Joint wanted between a drone's landing leg and its flat belly, for the front left and rear right corners: 3,000 a year.

Datum, in mm: the point where the leg's axis meets the belly; x outwards along the arm above, y level and square to it, towards the tank, z up. The leg is an aluminium tube, 17.46 outside. Going down it leans 41.6° from vertical, and in plan it heads 31.5° from x, away from the tank. Its end stops 12 short of the belly, measured along its axis.

Above the 2 mm belly deck, M3 threads 6 deep wait at (−2.5, −19.9), (−2.5, 16.1) and (22.5, 16.1). Under the deck stand four M4 cap heads, 7 across and 4 high, at (−1.5, 25.1), (28.5, 25.1), (−1.5, −28.9) and (28.5, −28.9).

When one side lands first, the ground pushes this leg up with 85 N, 121 outboard of the datum, which makes 10.3 N m. Shocks add to that. The leg must come off for repair. Mud, water, 0 to 40 °C.

The leg meets the belly at a compound angle, which is costly to machine but free in a mould. I mould a slanting socket on a flat flange in PA6-GF30, tough enough for landings.

The socket reaches 54 mm down the leg's axis and holds 42 mm of tube. Taken as a couple over two thirds of that, 10.3 N m is about 370 N at each end, light for a bore of this width. The bore is moulded small and drilled to 17.5 mm, because a moulded one would not be round enough to grip. The drill leaves a shoulder 12 mm from the belly, which stops the tube.

Near the mouth the wall is slit for 18 mm, and an M3 screw through two ears closes it on the tube. Once the mount is off the belly, undoing that screw frees the leg.

The flange is 4.5 mm thick and runs out in ears to the three belly screws, M3 × 12. The ears lean with the leg, though their screws stand upright, which brings the ear at (−2.5, −19.9) towards the M4 head beside it. With an end of 4 mm radius, like the other two, it would pass that head by only 0.03 mm, which a moulding's scatter would use up. Its end is therefore 3.5 mm in radius, which leaves 0.5 and still surrounds the screw's own head, 5.5 across.

A gusset on the socket's inner side runs 13 mm past the flange and rests on the belly without a screw, so it helps only when the leg is pushed inwards. When the ground pushes the leg up, that side tends to lift, and the clamp's ears, which run up to the belly on the outer side, bear on it instead. The socket's wall is strong enough without the gusset: 10.3 N m on a ring of 24 by 17.5 mm makes about 11 MPa, and moist PA6-GF30 bears about 100.

The model, in OpenSCAD:

```openscad
// Skid mount A. Arms and legs are laid out with x to the drone's tail, y to its right and z up.
// The mount itself has its origin at the brief's datum, but its z runs down the leg and its x towards the slit.

$fn = 96;
eps = 0.01;

ROTOR_X = 330;
ROTOR_Y = 485;
ARM_ANGLE = 23.5;  // the angle is from y
ARM_LENGTH = 398;  // the length from shell to rotor
RAIL_Z = [258, 308];
DECK_T = 2;
BELLY = RAIL_Z[0] - DECK_T;
MOUNT_SCREWS = [[-45, -18], [-45, 18], [-20, 18]];
SKID_Y = 203;
SKID_Z = 18;
SKID_LEAN = 27;
SKID_STRAIGHT = 468;
SKID_R = 50;
SKID_BEND = 123;
SKID_SHORT = 12;  // the legs end SKID_SHORT before the belly
MOUNT_D = 24;
MOUNT_LENGTH = 54;
MOUNT_FLANGE = 4.5;
// ear: its hole off the axis and along it, and half the width over both cheeks, to which 0.8 is added for draft
ear_x = 15;
ear_z = 47;
cheek = 4;
MOUNT_SEAT = 17.5;
MOUNT_SLIT = 3;
M3_CLEAR = 3.4;

LEG_WAY = [cos(SKID_BEND), sin(SKID_BEND)];
LEG_FROM = [SKID_STRAIGHT / 2 + SKID_R * LEG_WAY[1], SKID_R * (1 - LEG_WAY[0])];
LEG_REACH = ((BELLY - SKID_Z) / cos(SKID_LEAN) - LEG_FROM[1]) / LEG_WAY[1];  // from the bend to the belly
LEG_TOP = [LEG_FROM[0] + LEG_WAY[0] * LEG_REACH, SKID_Y - (BELLY - SKID_Z) * tan(SKID_LEAN)];
LEG_HEADING = atan2(LEG_WAY[1] * sin(SKID_LEAN), -LEG_WAY[0]);  // seen from above
LEG_LEAN = acos(LEG_WAY[1] * cos(SKID_LEAN));  // from upright
ROOT = [ROTOR_X, ROTOR_Y] - ARM_LENGTH * [sin(ARM_ANGLE), cos(ARM_ANGLE)];

seat = MOUNT_SEAT / 2;
skew = MOUNT_FLANGE * tan(LEG_LEAN);  // sideways run of the leg through the flange

function turned(p, a) = [p[0] * cos(a) - p[1] * sin(a), p[0] * sin(a) + p[1] * cos(a)];

// A screw of the arm's root, seen from the leg's axis on the belly.
function on_belly(screw) = turned(ROOT + turned(screw, 90 - ARM_ANGLE) - LEG_TOP, 180 - LEG_HEADING);

function rectangle(x, y, z, inset) = [
    [x[0] + inset, y[0] + inset, z], [x[1] - inset, y[0] + inset, z],
    [x[1] - inset, y[1] - inset, z], [x[0] + inset, y[1] - inset, z]
];

// A rectangle drawn through heights, its sides leaning in from the first one.
module drafted(x, y, heights, draft) {
    low = min(heights);
    high = max(heights);
    polyhedron(
        concat(rectangle(x, y, low, abs(low - heights[0]) * tan(draft)),
               rectangle(x, y, high, abs(high - heights[0]) * tan(draft))),
        [[0, 1, 2, 3], [4, 5, 1, 0], [7, 6, 5, 4], [5, 6, 2, 1], [6, 7, 3, 2], [7, 4, 0, 3]]
    );
}

// Puts z upright on the drone, with the belly at z = 0.
module belly() {
    rotate([0, 180 - LEG_LEAN, 0]) children();
}

module gusset() {
    intersection() {
        rotate([90, 0, 0])
            linear_extrude(4, center = true)
                polygon([[-10, -12], [-24, -26], [-11, 30]]);
        drafted([-30, 0], [-1.7, 1.7], [-30, 31], 0.6);
    }
}

module ears() {
    difference() {
        drafted([5, ear_x + 4.5], [-cheek - 0.8, cheek + 0.8], [0, MOUNT_LENGTH - 2], 0.6);
        drafted([4, 25], [-MOUNT_SLIT / 2, MOUNT_SLIT / 2], [MOUNT_LENGTH + eps, -1], 0.6);
    }
}

module barrel() {
    rotate_extrude()
        polygon([[0, -20], [MOUNT_D / 2 + 0.9, -20], [MOUNT_D / 2, MOUNT_LENGTH - 0.6],
                 [MOUNT_D / 2 - 0.6, MOUNT_LENGTH], [0, MOUNT_LENGTH]]);
}

module flange_outline() {
    circle(16.8);
    // each ear is long enough to surround its hole on both faces
    for (screw = MOUNT_SCREWS, k = [0, 1]) {
        spot = on_belly(screw) + [k * skew, 0];
        tip = screw[1] < 0 ? 3.5 : 4;  // the ear away from the tank leans towards an M4 head
        reach = norm(spot);
        rotate(atan2(spot[1], spot[0])) {
            polygon([[0, -12], [reach, 0.1 - tip], [reach, tip - 0.1], [0, 12]]);
            translate([reach, 0]) circle(tip);
        }
    }
}

// Drawn along the leg, and standing out above the belly until it is cut there.
module flange() {
    belly()
        multmatrix([[1, 0, tan(LEG_LEAN), 0], [0, 1, 0, 0], [0, 0, 1, 0], [0, 0, 0, 1]])
            translate([0, 0, -MOUNT_FLANGE])
                linear_extrude(MOUNT_FLANGE + 1)
                    flange_outline();
}

module leg_seat() {
    rotate_extrude()
        polygon([[0, -24], [seat + 0.1, -24], [seat - 0.3, SKID_SHORT - 5], [seat - 1.5, SKID_SHORT - 4],
                 [seat - 1.5, SKID_SHORT - 1], [seat - 0.6, SKID_SHORT], [seat - 0.15, MOUNT_LENGTH - 0.8],
                 [seat + 0.6, MOUNT_LENGTH], [seat + 0.6, MOUNT_LENGTH + eps], [0, MOUNT_LENGTH + eps]]);
}

module drilled_seat() {
    rotate_extrude()
        polygon([[0, SKID_SHORT - seat * tan(31)], [seat, SKID_SHORT],
                 [seat, MOUNT_LENGTH + eps], [0, MOUNT_LENGTH + eps]]);
}

difference() {
    union() {
        gusset();
        ears();
        barrel();
        flange();
    }

    // everything above the belly
    belly() translate([-50, -50, 0]) cube(100);

    leg_seat();
    drafted([5, 25], [-MOUNT_SLIT / 2, MOUNT_SLIT / 2], [MOUNT_LENGTH + eps, MOUNT_LENGTH - 18], 0.6);

    drilled_seat();
    translate([ear_x, 0, ear_z])
        rotate([90, 0, 0])
            cylinder(d = M3_CLEAR, h = 20, center = true);
    belly()
        for (screw = MOUNT_SCREWS)
            translate(concat(on_belly(screw), [-MOUNT_FLANGE - 1]))
                cylinder(d = M3_CLEAR, h = MOUNT_FLANGE + 2);
}
```
